- Covers the battery hatch of a field robot, in rain, spray and sun. It is opened with wet hands, without tools.
- Datum: centre of the hatch, on the top face of the raised plinth round it.
- Hatch: 336 x 82. The plinth's sides lean in by 3° and measure 364 x 110 at 13 below the datum.
- A very soft foam strip, 5 wide and 4 thick, runs round the hatch. It seals when squeezed to 2.5 and then pushes back with about 4 kPa.
- Three sprung buttons of 6 stand out 4.2 from the plinth's sides, 7.6 below the datum: one on each long side, 159 forward, and one in the middle of the rear. Each has a ramp on top, by which the lid pushes it in on its way down, and a 1.7 cone round its tip.
- 200 lids a year.

The lid is a shallow cap, so it is vacuum formed from ASA like any sunlit cover at this volume. It measures 370 x 116 x 20 mm with a 1.9 mm wall. Its 3° sides follow the plinth with 1 mm of play and release it from the form.

The strip presses on about 4,200 mm², so it lifts the lid with 4,200 x 0.004 = 17 N. That lift does the locking. Each 7 mm hole sits 0.5 mm above its button's centre, so its lower edge bears on the button's underside. The buttons pass 2.9 mm of play and wall and still show 1.3 mm to a finger. Pushed in by 1.5 mm, just below the lid's face, they have only their cones left in the holes, and the lid can be lifted over them.

The top is sunk by 2.5 mm inside a raised border, which puts its underside 2.5 mm above the plinth, the strip's working height. Six cross beads, 72 x 8 mm and 1.5 mm deep, stiffen the flat panel.

The part in build123d (millimetres):

```python
"""Lid. Its origin lies 71.1 below the datum, and y points forward.
The shell with the plinth is built only to find the buttons' places, about an origin 253 further forward."""

import math
from functools import cache
from build123d import *

cos = lambda degrees: math.cos(math.radians(degrees))
tan = lambda degrees: math.tan(math.radians(degrees))
DOWN = (Align.CENTER, Align.CENTER, Align.MAX)
SIDES = (-1, 1)  # left, right
SWIVEL_Y = -712
WALL = 2  # as formed
SPAN = 300  # half the wing, to the end plate
NOSE_Y = 40
RIM_Z = -10  # lower edge of the upper shell's skirt
SKIRT_TOP, SKIRT_EDGE = 8, 6
SKIRT_DRAFT = 1.5  # small, so that the two rims lap closely
LEDGE = 3.5  # the skirt stands proud of the skin above it
TIP_CHORD_Y = -108  # trailing edge at the wing's tip
POD_OUT, POD_IN = (282, -119), (187, -140)  # rear corners of the bulge over each drive
TRAILING = ((183, -128), (128, -156), (69, -204))  # the swept trailing edge
BOOM_HALF = 69
BOOM_TAPER_Y, BOOM_SIDE_R = -260, 2800
TAIL_Y, TAIL_R = -764, 31
BOOM_DRAFT, BOOM_EDGE = 19, 9
BOOM_TOP = ((-40, 46), (-430, 45), (-770, 17))  # y, z
WING_ROWS = ((0, -236, 48), (69, -204, 48), (128, -156, 47.5), (186, -128, 47), (245, -113, 46), (310, -107, 45))  # x, trailing edge, crown
POD_CROWN = 49
BLEND, ROOT_BLEND = 3, 2  # at the foot of pods, nose, plinth and boss; and where the boom leaves the wing
NOSE_HALF, NOSE_FRONT, NOSE_TOP, NOSE_SLOPE = 62, 30, 53, 4  # the hump that carries the switch
SWITCH_Y = -13
LID_Y, LID_L, LID_W, LID_R = -253, 370, 116, 21
LID_Z0, LID_Z1 = 58, 78
LID_WALL, LID_PLAY = 1.9, 1
LID_DRAFT = 3
LID_RIM, LID_SINK = 9, 2.5
LID_BEADS = (-146, -204, -254, -304, -339, -391)  # y of the cross beads
BEAD_L, BEAD_W, BEAD_DEPTH = 72, 8, 1.5
CATCH_Y, CATCH_Z = -94, 63.5  # a sprung button on each side of the lid, and a third at the rear
CATCH_D, CATCH_HOLE = 6, 7
PLINTH_Z = 71.1
BOSS_D, BOSS_TOP, BOSS_DRAFT = 24, 27, 35  # round the swivel's screw
RUN_OUT = 6  # the room inside a shell runs on past its rim
SWITCH_SEAT = Location((0, SWITCH_Y, NOSE_TOP), (-NOSE_SLOPE, 0, 0))


def boom_plan(inset, front):
    """The boom from above, from y = front to its round tail."""
    centre = Vector(BOOM_HALF - BOOM_SIDE_R, BOOM_TAPER_Y)
    tail = Vector(0, TAIL_Y + TAIL_R)
    tail_r = BOOM_SIDE_R - (tail - centre).length
    meet = centre + (tail - centre).normalized() * (BOOM_SIDE_R - inset)
    half = BOOM_HALF - inset
    with BuildSketch() as plan:
        with BuildLine():
            Polyline((half, BOOM_TAPER_Y), (half, front), (-half, front), (-half, BOOM_TAPER_Y))
            RadiusArc((-half, BOOM_TAPER_Y), (-meet.X, meet.Y), inset - BOOM_SIDE_R)
            ThreePointArc((-meet.X, meet.Y), (0, tail.Y - tail_r + inset), (meet.X, meet.Y))
            RadiusArc((meet.X, meet.Y), (half, BOOM_TAPER_Y), inset - BOOM_SIDE_R)
        make_face()
    return plan.sketch


@cache
def skirt_plan(inset):
    """The T from above, at the skirt's lower edge. The wing runs on past its tips, where it is trimmed."""
    with BuildSketch() as plan:
        with BuildLine():
            for s in (1, -1):
                flip = lambda p: (s * p[0], p[1])
                Polyline(*map(flip, [(0, NOSE_Y), (SPAN + 30, NOSE_Y), (SPAN + 30, TIP_CHORD_Y), (POD_OUT[0] + 10, TIP_CHORD_Y), POD_OUT, POD_IN, (TRAILING[0][0] - 8, TRAILING[0][1] - 2)]))
                ThreePointArc(*map(flip, [(TRAILING[0][0] - 8, TRAILING[0][1] - 2), *TRAILING[1:]]))
            Line(TRAILING[2], (-TRAILING[2][0], TRAILING[2][1]))
        make_face()
        add(boom_plan(0, 0))
        fillet([v for v in plan.vertices() if 60 < abs(v.X) < SPAN and -220 < v.Y < -100], 9)
        if inset:
            offset(amount=-inset)
    return plan.sketch


def drafted(plan, z0, z1, angle):
    """A plan at z0, drawn up or down to z1, its sides leaning in by angle."""
    way = 1 if z1 > z0 else -1
    with BuildPart() as prism:
        extrude(Pos(0, 0, z0) * plan, amount=abs(z1 - z0), dir=(0, 0, way))
        draft([f for f in prism.faces() if f.bounding_box().size.Z > 1], Plane((0, 0, z0), z_dir=(0, 0, way)), angle)
    return prism.part


def side_cut(points, far, inset):
    """All that lies beyond a side profile (y, z), up or down to z = far, and inset more."""
    with BuildPart() as cut:
        with BuildSketch(Plane.YZ):
            with BuildLine():
                Polyline(*points, (points[-1][0], far), (points[0][0], far), close=True)
            make_face()
            for (y, z), radius in zip(points[1:-1], (600, 40)):
                fillet(vertices().sort_by_distance((y, z))[0], radius)
            if inset:
                offset(amount=inset)
        extrude(amount=100, both=True)
    return cut.part


def crest(part, above, below=1000):
    """The sharp edges of a part that lie between two heights."""
    sharp = []
    for edge in part.edges():
        box, spot = edge.bounding_box(), edge @ 0.5
        if above < box.min.Z and box.max.Z < below:
            normals = [f.normal_at(spot) for f in part.faces() if any(edge.is_same(e) for e in f.edges())]
            if len(normals) == 2 and normals[0].get_angle(normals[1]) > 15:
                sharp.append(edge)
    return sharp


def arch(poles, inset, plane):
    """A section under a Bezier curve that runs from front to rear, moved in by inset and closed down inside the skirt."""
    curve = Edge.make_bezier(*map(Vector, poles))
    steps = [k / 12 for k in range(13)]
    ways = [curve.derivative_at(t, 1, PositionMode.PARAMETER).normalized() for t in steps]
    spots = [curve.position_at(t) + way.rotate(Axis.Z, 90) * inset for t, way in zip(steps, ways)]
    with BuildSketch(plane) as section:
        with BuildLine():
            add(Edge.make_spline(spots, parameters=steps))
            Polyline(spots[-1], (spots[-1].X, -4.5), (spots[0].X, -4.5), spots[0])
        make_face()
    return section.sketch


def wing_section(x, rear, crown, inset):
    front, rear = NOSE_Y - LEDGE, rear + LEDGE + 1
    poles = [(front, 1), (front - 3.5, crown), (5, crown * 1.3), (-45, crown * 1.02), (rear * 0.74, crown * 0.64), (rear, 1)]
    return arch(poles, inset, Plane.YZ.offset(x))


def pod(inset):
    """The bulge over the right drive."""
    with BuildPart() as bulge:
        rows = []
        for x, rear in (POD_IN, POD_OUT):
            poles = [(20, 0), (14, POD_CROWN), (-30, POD_CROWN * 1.25), (-75, POD_CROWN * 1.05), (rear + 9, POD_CROWN * 0.62), (rear + LEDGE + 1, 0)]
            rows.append(arch(poles, inset, Plane.YZ.offset(x)))
        loft(rows, ruled=True)
        with BuildSketch(Plane.XZ):  # draft of its flanks
            Polygon((POD_IN[0] + 2 + inset, -5), (POD_OUT[0] - 2 - inset, -5), (POD_OUT[0] - 10 - inset, 60), (POD_IN[0] + 20 + inset, 60), align=None)
        extrude(amount=200, both=True, mode=Mode.INTERSECT)
        fillet(bulge.edges().sort_by(SortBy.LENGTH)[-2:], 7 - inset)
    return bulge.part


def blended(base, parts, radius):
    """A body with others joined on, and the hollows between them rounded down to the skirt."""
    with BuildPart() as form:
        add(base)
        for part in parts:
            add(part)
            fillet([edge for edge in form.edges(Select.NEW) if (edge @ 0.5).Z > SKIRT_TOP - WALL], radius)
    return form.part


@cache
def upper_form(inset, foot=RIM_Z):
    """The upper shell as a solid: its outside, or with inset = WALL the room inside it, down to z = foot."""
    with BuildPart() as skirt:
        add(drafted(skirt_plan(inset - (RIM_Z - foot) * tan(SKIRT_DRAFT)), foot, SKIRT_TOP - inset, SKIRT_DRAFT))
        fillet(skirt.edges().group_by(Axis.Z)[-1], SKIRT_EDGE - inset)
    with BuildPart() as boom:
        add(drafted(boom_plan(LEDGE - 1 + inset / cos(BOOM_DRAFT), -45), 1, 52, BOOM_DRAFT))
        add(side_cut(BOOM_TOP, 100, inset), mode=Mode.SUBTRACT)
        fillet(crest(boom.part, 5), BOOM_EDGE - inset)
    with BuildPart() as plinth:
        with BuildSketch(Plane.XY.offset(2)):
            with Locations((0, LID_Y)):
                grow = (LID_Z0 - 2) * tan(LID_DRAFT) - LID_WALL - LID_PLAY - inset
                RectangleRounded(LID_W + 2 * grow, LID_L + 2 * grow, LID_R + grow)
        extrude(amount=PLINTH_Z - inset - 2, taper=LID_DRAFT)
        fillet(plinth.edges().group_by(Axis.Z)[-1], 3.5 - inset)
    with BuildPart() as nose:
        with BuildSketch(Plane.XY.offset(-2)):
            with Locations((0, (NOSE_FRONT - 110) / 2)):
                RectangleRounded(2 * (NOSE_HALF - inset), NOSE_FRONT + 110 - 2 * inset, 24 - inset)
        extrude(amount=72, taper=13)
        split(bisect_by=Plane(SWITCH_SEAT).offset(-inset), keep=Keep.BOTTOM)
        fillet(crest(nose.part, 20), 7 - inset)
    with BuildPart() as boss:
        with Locations((0, SWIVEL_Y, BOSS_TOP - inset)):
            top = BOSS_D / 2 - inset * tan(45 - BOSS_DRAFT / 2)
            Cone(top + 9 * tan(BOSS_DRAFT), top, 9, align=DOWN)
        fillet(boss.edges().filter_by(GeomType.CIRCLE).sort_by(Axis.Z)[-1], 5 - inset)
    with BuildPart() as wing:
        rows = [(-x, rear, crown) for x, rear, crown in WING_ROWS[:0:-1]] + list(WING_ROWS)
        loft([wing_section(*row, inset) for row in rows])
    front = blended(wing.part, [pod(inset), pod(inset).mirror(Plane.YZ), nose.part], BLEND + inset)
    rear = blended(boom.part, [plinth.part, boss.part], BLEND + inset)
    with BuildPart() as form:
        add(blended(front, [rear], ROOT_BLEND + inset / 2))
        add(skirt.part)
    return form.part


def seat(form, start, way):
    """The place on a form that is met from start along way; its z stands square to the skin."""
    spot, normal = min(form.find_intersection_points(Axis(start, way)), key=lambda hit: (hit[0] - Vector(start)).length)
    return Location(Plane(spot, z_dir=normal))


def upright(place):
    """A place on a steep wall, turned so that its y points up."""
    out = Plane(place).z_dir
    return Location(Plane(place.position, x_dir=Vector(0, 0, 1).cross(out), z_dir=out))


@cache
def lid_catches():
    """Left, right and rear, on the plinth's outside, with y up."""
    rays = [((s * 200, CATCH_Y, CATCH_Z), (-s, 0, 0)) for s in SIDES] + [((0, -900, CATCH_Z), (0, 1, 0))]
    return [upright(seat(upper_form(0), *ray)) for ray in rays]


def lid_holes():
    """About the lid's own middle. The gasket lifts the lid against each button, and that against the top of its hole in the plinth."""
    return [(Pos(0, -LID_Y, 0) * place * Pos(0, (CATCH_HOLE - CATCH_D) / 2, LID_PLAY + LID_WALL), CATCH_HOLE) for place in lid_catches()]


def drill(holes, depth):
    """Cutters for holes (place, diameter), which reach depth to each side."""
    return [place * Cylinder(d / 2, 2 * depth, mode=Mode.PRIVATE) for place, d in holes]


@cache
def lid_form(inset, foot=LID_Z0):
    """The lid as a solid, about its own middle: its outside, or the room inside it."""
    panel_z = LID_Z1 - LID_SINK - inset
    with BuildPart() as form:
        with BuildSketch(Plane.XY.offset(foot)):
            grow = (LID_Z0 - foot) * tan(LID_DRAFT) - inset
            RectangleRounded(LID_W + 2 * grow, LID_L + 2 * grow, LID_R + grow)
        extrude(amount=LID_Z1 - inset - foot, taper=LID_DRAFT)
        fillet(form.edges().group_by(Axis.Z)[-1], 3.5 - inset)
        with BuildSketch(Plane.XY.offset(panel_z)):  # sunk panel
            grow = inset * tan(15) - LID_RIM - 3
            RectangleRounded(LID_W + 2 * grow, LID_L + 2 * grow, LID_R + grow + 3)
        extrude(amount=LID_SINK + 0.5, taper=-60, mode=Mode.SUBTRACT)
        with BuildSketch(Plane.XY.offset(panel_z - BEAD_DEPTH)):  # cross beads stiffen it
            with Locations(*[(0, y - LID_Y) for y in LID_BEADS]):
                SlotOverall(BEAD_L + 2 * inset * tan(20), BEAD_W + 2 * inset * tan(20))
        extrude(amount=BEAD_DEPTH + 0.5, taper=-50, mode=Mode.SUBTRACT)
    return form.part


with BuildPart() as lid:
    add(lid_form(0))
    add(lid_form(LID_WALL, LID_Z0 - RUN_OUT), mode=Mode.SUBTRACT)
    add(drill(lid_holes(), WALL + 1), mode=Mode.SUBTRACT)

result = lid.part
```
